Each leg of a toy dog is two shells with a wheel in the paw. This is the body-side shell, one design for all four corners. Datum: the hand-turned pivot, and the plane where the shells meet.
- Body: a 15.2 mm stub, face 6.5 in. Its spindle, 7.5 falling to 7.2, reaches 4.7 out past the plane and ends in an 11 mm washer. A 100° stop, radius 5.5 to 6.5, stands 4 off the face, centred opposite the wheel at mid-travel. Travel 120°.
- Detent ring 10.6 across, with a 3 mm key, 5.7 long, out to radius 6.35; behind it a spring 9.8 across, 6.8 long.
- Wheel 14.4 x 5 on a 2 x 10 axle, 33 below. Its 8.4 mm ratchet, a ring with a 5 mm bore, reaches 4 in.
- Pawl pin, 1.8, 24.6 below and 4.45 to either side, ending 5.6 in.
- Outer shell: 30 x 49 outline, 0.7 mm tongue, and a 4.4 mm screw post, 18.5 below, that enters this shell by 1.
- Loads: 90 N along the leg; 70 N outward at the wheel.
- 800,000 a year.

One moulding can serve four corners only if it is the same fore and aft, so I put a pawl-pin hole on both sides and centre the stop's groove. The groove spans 220°: 120° of travel plus the stop's own 100°.

At the pivot a cup, 13.4 mm outside and 11 inside, holds ring and spring, with a slot for the key. Its 2 mm floor runs on the spindle in a 7.4 mm bore. Chamfers on bore and spindle leave 1.5 mm of that bearing, so the 90 N pull gives 90/(7.2 x 1.5) = 8 MPa there, easy for ABS. The sideways load is worse: the collar levers on the stub, and the washer holds the floor with 70 x (33 + 7.6)/7.6 = 374 N. That needs a test.

The collar matches the stub's 15.2 mm and stops 0.2 short of it. The wheel gets 0.35 mm all round, and the axle a blind 2.1 mm bore. A rebate takes the tongue, and one screw from the body side, 18.5 below the pivot, closes the leg out of sight.

The model, in build123d:

```python
"""Inner leg."""

import math
from collections import namedtuple
from functools import cache
from build123d import *

Form = namedtuple("Form", "along side widths fullness skew flare", defaults=(0, 0))
WALL, RIB = 1.5, 1.2
DRAFT, FIT_DRAFT, DEEP_DRAFT = 0.75, 0.6, 1.1  # on walls and posts; on pilot holes and journals; on screw tubes and openings
SEAM = 0.1  # small gaps between mating parts
PLAY = 0.2  # running fits, on the diameter
LEAD = 0.3  # the chamfer on bores, pegs and tabs
FAR = 80  # how far a cutting sketch reaches past the work
PILOT_D, CLEAR_D, POST_D, WELL_D, TUBE_D = 1.75, 2.4, 4.4, 4.6, 6.8  # screw bosses
SPIGOT = 1  # a post enters the boss opposite by this much
LAP_H, LAP_LIP = 0.7, 0.92  # along each seam, a tongue on one shell lies behind the lip of the other
NECK_LUG_D = 7.4
LEG_HALF = ((6.8, 8.7), (11.3, 1.5), (14.5, -9), (15.2, -19), (13.7, -28), (8, -35))
LEG_SIDE = ((0, 11.7), *LEG_HALF, (0, -37.4), *((-x, z) for x, z in LEG_HALF[::-1]))
LEG_INNER = Form("z", LEG_SIDE, ((-30, 7.6), (-12, 6.7), (3, 4.9)), (2.5, 2.5))
LEG_Y, LEG_L = 32, 33  # the plane of the wheels; pivot to axle
LEG_TRAVEL = 120
STUB_D = 15.2
STUB_Y = 25.5
COLLAR_GAP, COLLAR_DEPTH = 0.2, 5.2
JOURNAL_D = 7.2
JOURNAL_FROM = 2.6
JOURNAL_TO = 4.6
CUP_D = 13.4
CUP_STEP, CUP_STEP_R = 0.5, 6  # further than this below the pivot, the cup's end is set back to clear the inside of the outer shell
DETENT_D = 10.6
DETENT_H = 0.4
DETENT_KEY_W, DETENT_KEY_R, DETENT_KEY_L = 3, 6.35, 5.7  # long enough to lie in its slot before the spring is pressed
STOP_R, STOP_ANGLE, STOP_H = (5.5, 6.5), 100, 4
LEG_SCREW_Z = -18.5
WHEEL_D = 14.4
WHEEL_W = 5
WHEEL_GAP = 0.35
AXLE_D = 2
AXLE_L = 10
RATCHET_D = 8.4
RATCHET_DEPTH = 0.5
RATCHET_W = 1.5
PAWL_AT, PAWL_DRAW, PAWL_L, PAWL_W = 20, 20, 7.5, 1.4  # its beak ahead of the wheel's top; its slope off the tangent, which draws it in
PAWL_PIN_D = 1.8
SLOPE, FIT_SLOPE, DEEP_SLOPE = (math.tan(math.radians(angle)) for angle in (DRAFT, FIT_DRAFT, DEEP_DRAFT))
STUB_FACE = LEG_Y - STUB_Y
PAWL_Y = WHEEL_W / 2 + PLAY + PAWL_W / 2  # inward from the plane of the wheel
FOOT = (Align.CENTER, Align.CENTER, Align.MIN)


def polar(radius, angle, centre=(0, 0)):
    return centre[0] + radius * math.cos(math.radians(angle)), centre[1] + radius * math.sin(math.radians(angle))


PAWL_BEAK = polar(RATCHET_D / 2 - RATCHET_DEPTH + SEAM, 90 + PAWL_AT, (0, -LEG_L))
PAWL_PIVOT = polar(PAWL_L, PAWL_AT + PAWL_DRAW, PAWL_BEAK)


@cache
def guide(points):
    """A closed spline through the points, as a fine polygon."""
    ahead, behind = Vector(points[1]) - Vector(points[0]), Vector(points[0]) - Vector(points[-1])
    way = (ahead / ahead.length**2 + behind / behind.length**2).normalized()
    curve = Edge.make_spline([*points, points[0]], [way, way], scale=False)
    return [(p.X, p.Y) for p in curve.positions([k / 900 for k in range(900)])]


def plan(widths, first, last):
    """The outline across a body: an ellipse from first to last, swollen to pass through the half widths."""
    middle, reach = (first + last) / 2, (last - first) / 2

    def swell(u):
        return sum(w / math.sqrt(1 - ((a - middle) / reach) ** 2) * math.prod((u - b) / (a - b) for b, _ in widths if b != a) for a, w in widths)

    return [(u := middle + reach * math.cos(t), swell(u) * math.sin(t)) for t in (k * math.pi / 450 for k in range(900))]


def inset(line, depth):
    """A closed polygon, moved inward."""
    ring = list(zip(line[-1:] + line, line, line[1:] + line[:1]))
    depth *= math.copysign(1, sum(p[0] * q[1] - q[0] * p[1] for _, p, q in ring))
    return [(p[0] - depth * (q[1] - o[1]) / math.dist(o, q), p[1] + depth * (q[0] - o[0]) / math.dist(o, q)) for o, p, q in ring]


def span(line, share):
    """The station at that share of a closed polygon's length, and its two sides there."""
    u = min(line)[0] + share * (max(line)[0] - min(line)[0])
    hits = [p[1] + (q[1] - p[1]) * (u - p[0]) / (q[0] - p[0]) for p, q in zip(line, line[1:] + line[:1]) if (p[0] < u) != (q[0] < u)]
    return u, min(hits), max(hits)


@cache
def lofted(form, depth=0):
    """The solid of a form, that deep under its skin: 25 sections, hung on the side outline and the plan."""
    side = guide(form.side if form.along == "x" else tuple(p[::-1] for p in form.side))
    side, top = inset(side, depth), inset(plan(form.widths, min(side)[0], max(side)[0]), depth)
    sections = []
    for k in range(25):
        share = (1 - math.cos(math.radians(3 + 7.25 * k))) / 2
        (u, low, high), half, points = span(side, share), span(top, share)[2], []
        for j in range(24):
            s, c = polar(1, 15 * j)
            n = form.fullness[c > 0]
            r = (abs(c) ** n + abs(s) ** n) ** (-1 / n)
            v, y = (low + high) / 2 + (high - low) / 2 * (r * c + form.skew * (1 - (r * c) ** 2)), half * r * s + form.flare * u
            points.append(Vector(u, y, v) if form.along == "x" else Vector(v, y, u))
        sections.append(Wire([Edge.make_spline(points, periodic=True, parameters=list(range(25)))]))
    return Solid.make_loft(sections)


def sideways(x, z, y=0):
    """A work plane on a left shell, y out from the parting, that looks outward."""
    return Plane((x, -y, z), x_dir=(1, 0, 0), z_dir=(0, -1, 0))


def taper(d, length, mode=Mode.ADD, draft=SLOPE):
    """A round boss or core pin, d across where it starts, that widens by its draft."""
    return Cone(d / 2, d / 2 + draft * length, length, align=FOOT, mode=mode)


def wedge(width, height, length, mode=Mode.ADD, draft=SLOPE):
    """A rib or core blade that widens by its draft."""
    ends = [Wire.make_rect(width + 2 * draft * z, height + 2 * draft * z, Plane.XY.offset(z)) for z in (0, length)]
    return add(Solid.make_loft(ends, ruled=True), mode=mode)


def peg(d, length, draft=SLOPE):
    """A pin whose chamfered tip lies on the work plane."""
    Cone(d / 2 - LEAD, d / 2, LEAD, align=FOOT)
    with Locations((0, 0, LEAD)):
        add(Solid.make_cone(d / 2, d / 2 + draft * (length - LEAD), length - LEAD) if draft else Solid.make_cylinder(d / 2, length - LEAD))


def sector(radii, middle, angle):
    with BuildSketch() as sketch:
        with BuildLine():
            arcs = [CenterArc((0, 0), r, middle - angle / 2, angle) for r in radii]
            Line(arcs[0] @ 0, arcs[1] @ 0)
            Line(arcs[0] @ 1, arcs[1] @ 1)
        make_face()
    return sketch.sketch


def boss_cores(screws, right, lug=0):
    """Takes the screw bosses out of a shell's room: posts on the left, tubes on the right."""
    with Locations(*[sideways(x, z, lug) for x, z, _ in screws]):
        taper(TUBE_D if right else POST_D + bool(lug), FAR / 2, Mode.SUBTRACT, DEEP_SLOPE if right else SLOPE)


def screw_holes(screws, right, lug=0):
    """Finishes the bosses: a spigot and a pilot hole on the left, a socket and the screw's well on the right."""
    for x, z, depth in screws:
        if right:
            with Locations(sideways(x, z, lug)):
                bore(WELL_D, SPIGOT)
                Cylinder(CLEAR_D / 2, SPIGOT + WALL, align=FOOT, mode=Mode.SUBTRACT)
            with Locations(sideways(x, z, lug + SPIGOT + WALL)):
                taper(WELL_D, FAR / 2, Mode.SUBTRACT)
        else:
            with Locations(sideways(x, z, -lug - SPIGOT)):
                peg(POST_D - 2 * SLOPE * SPIGOT, 2 * lug + SPIGOT)
                pilot(depth + lug)


def pilot(depth, d=PILOT_D):
    """The hole for a thread-forming screw."""
    taper(d, depth, Mode.SUBTRACT, -FIT_SLOPE)
    lead_in(d)


def lead_in(d, size=LEAD):
    """Chamfers the mouth of a hole that starts on the work plane."""
    Cone(d / 2 + size, d / 2 - SEAM, size + SEAM, align=FOOT, mode=Mode.SUBTRACT)


def bore(d, depth):
    """A plain hole with a chamfered mouth."""
    Cylinder(d / 2, depth, align=FOOT, mode=Mode.SUBTRACT)
    lead_in(d)


def lap(shell, body, wall, right, clear=()):
    """Steps the seam of a half shell: the inner part of the wall stands out as a tongue on the left, and is rebated on the right.
    body gives the solid at a depth under its skin; clear lists places (x, z) where lugs cross the seam."""
    start, end = (LAP_LIP, wall + LEAD) if right else (LAP_LIP + 0.7 * SEAM, wall - SEAM / 4)
    band = section(body(start), Plane.XZ) - section(body(end), Plane.XZ)
    for x, z in clear:
        band -= Face(Wire.make_circle(NECK_LUG_D / 2 + 1 + right * -LEAD, sideways(x, z)))
    if right:
        return extrude(band, LAP_H + SEAM, dir=(0, -1, 0), mode=Mode.SUBTRACT)
    rim = Sketch([face for face in shell.faces().filter_by(Plane.XZ) if abs(face.center().Y) < 1e-3])
    return extrude(Sketch([face for face in (band & rim).faces() if face.area > 1]), LAP_H, dir=(0, 1, 0))


@cache
def wheel_slot(ratchet=False):
    with BuildPart() as slot:
        with Locations(sideways(0, -LEG_L)):
            Cylinder(WHEEL_D / 2 + WHEEL_GAP, WHEEL_W + 2 * WHEEL_GAP)
            if ratchet:
                Cylinder(RATCHET_D / 2 + WHEEL_GAP, WHEEL_W / 2 + RATCHET_W + WHEEL_GAP, align=FOOT)
    return slot.part


def pawl_pins(y):
    """One on each side, so that the same shells serve left and right legs."""
    return [sideways(side * PAWL_PIVOT[0], PAWL_PIVOT[1], y) for side in (1, -1)]


collar_y, mouth = STUB_FACE - COLLAR_GAP, sideways(0, 0, STUB_FACE - COLLAR_GAP).reverse()
with BuildPart() as shell:
    add(lofted(LEG_INNER))
    split(bisect_by=Plane.XZ)
    with Locations(mouth):
        taper(STUB_D, COLLAR_DEPTH)
    with BuildPart(mode=Mode.SUBTRACT):
        add(lofted(LEG_INNER, WALL))
        add(wheel_slot(True))
        with Locations(sideways(0, 0, collar_y - COLLAR_DEPTH)):  # walls the stop's groove
            taper(STUB_D, COLLAR_DEPTH, Mode.SUBTRACT)
        with Locations(sideways(0, -LEG_L, WHEEL_W / 2 + WHEEL_GAP)):
            taper(POST_D, 10, Mode.SUBTRACT)
        with Locations(*pawl_pins(PAWL_Y + PAWL_W / 2 + SEAM)):
            taper(POST_D, 10, Mode.SUBTRACT)
        boss_cores([(0, LEG_SCREW_Z, 0)], True)
    lap(shell.part, lambda depth: lofted(LEG_INNER, depth), WALL, True)
    with Locations(sideways(0, 0, -JOURNAL_TO)):  # the cup that holds ring and spring
        peg(CUP_D, JOURNAL_TO + collar_y - SEAM, FIT_SLOPE)
        with Locations((0, RIB - CUP_D / 2)):  # a rib round the key's slot
            wedge(DETENT_KEY_W + 2 * RIB, 2 * (DETENT_KEY_R + 2 * RIB) - CUP_D, JOURNAL_TO + collar_y - COLLAR_DEPTH / 2)
        with Locations((0, -CUP_STEP_R)):
            Box(CUP_D, CUP_STEP_R, CUP_STEP, align=(Align.CENTER, Align.MAX, Align.MIN), mode=Mode.SUBTRACT)
    screw_holes([(0, LEG_SCREW_Z, 0)], True)
    with Locations(mouth):
        taper(DETENT_D + 2 * PLAY, collar_y + JOURNAL_FROM, Mode.SUBTRACT, -FIT_SLOPE)
        lead_in(DETENT_D + 2 * PLAY)
    with Locations(sideways(0, 0, -JOURNAL_FROM).reverse()):
        bore(JOURNAL_D + PLAY, JOURNAL_TO - JOURNAL_FROM)
    with Locations(sideways(0, -DETENT_KEY_R - PLAY + WALL, collar_y).reverse()):  # the slot for the ring's key
        wedge(DETENT_KEY_W + PLAY + SEAM, 2 * WALL, DETENT_KEY_L + 2 * DETENT_H + PLAY, Mode.SUBTRACT, -FIT_SLOPE)
        wedge(DETENT_KEY_W + PLAY + SEAM + 2 * LEAD, 2 * WALL + 2 * LEAD, LEAD + SEAM, Mode.SUBTRACT, -1)
    groove = sector((DETENT_D / 2, STOP_R[1] + 1.5 * SEAM), 90, LEG_TRAVEL + STOP_ANGLE)
    extrude(sideways(0, 0, STUB_FACE) * groove, -STOP_H - PLAY, taper=FIT_DRAFT, mode=Mode.SUBTRACT)
    with Locations(*pawl_pins(PAWL_Y + PAWL_W / 2 + SEAM)):
        bore(PAWL_PIN_D + SEAM, WALL)
    with Locations(sideways(0, -LEG_L, WHEEL_W / 2 + WHEEL_GAP)):
        bore(AXLE_D + SEAM, (AXLE_L + SEAM - WHEEL_W) / 2 - WHEEL_GAP)
    mirror(about=Plane.XZ, mode=Mode.REPLACE)

result = shell.part
```
